An infusion pump must know that its camshaft really turns, not just that the motor was told to. This part interrupts a light barrier twelve times a turn. It sits on the shaft's knurled end, 5 mm in diameter and 5 mm long, against a shoulder that serves as datum. The barrier's slot runs from 1.2 to 3.8 mm beyond the shoulder; its arms reach in to a radius of 10.5 mm, and its bottom lies at 15 mm. Speed is at most 100 rpm and there is no load but the press fit. Build rate: 30,000 a year.

The barrier needs an opaque vane, and the shaft needs a grip that doesn't slip. One moulding in black acetal does both.

The vane is 28 mm across and 1.5 mm thick. It stands from 1.75 to 3.25 mm beyond the shoulder, in the middle of the slot, with 0.55 mm on each side and 1 mm to the slot's bottom. Twelve notches, 3 mm wide, are open at the rim and reach in to a radius of 9.5 mm, past the ends of the arms. The teeth between them are about as wide as the notches, which gives an even signal every 30 degrees.

The hub is 9 mm across and uses the full 5 mm of the shaft's end. Its 4.92 mm bore is 0.08 mm tight, and the knurl bites into it.

The part in CadQuery (millimetres):

```python
"""Encoder disc."""

import cadquery as cq

PITCH = 3.6
SLIDES = [(s * (k + 1.5) * PITCH) for s, ks in ((1, range(5, -1, -1)), (-1, range(6))) for k in ks]
END_D = 5

slots = (
    cq.Workplane("XY", origin=(0, 0, 1.75))
    .polarArray(13, 0, 360, len(SLIDES))
    .rect(7, 3)
    .extrude(1.5)
)

disc = cq.Workplane("XY", origin=(0, 0, 1.75)).circle(14).extrude(1.5).cut(slots)
disc = disc.union(cq.Workplane("XY").circle(9 / 2).extrude(5))
disc = disc.faces(">Z").workplane(origin=(0, 0, 5)).hole(2 * (END_D / 2 - 0.04))

result = disc
```
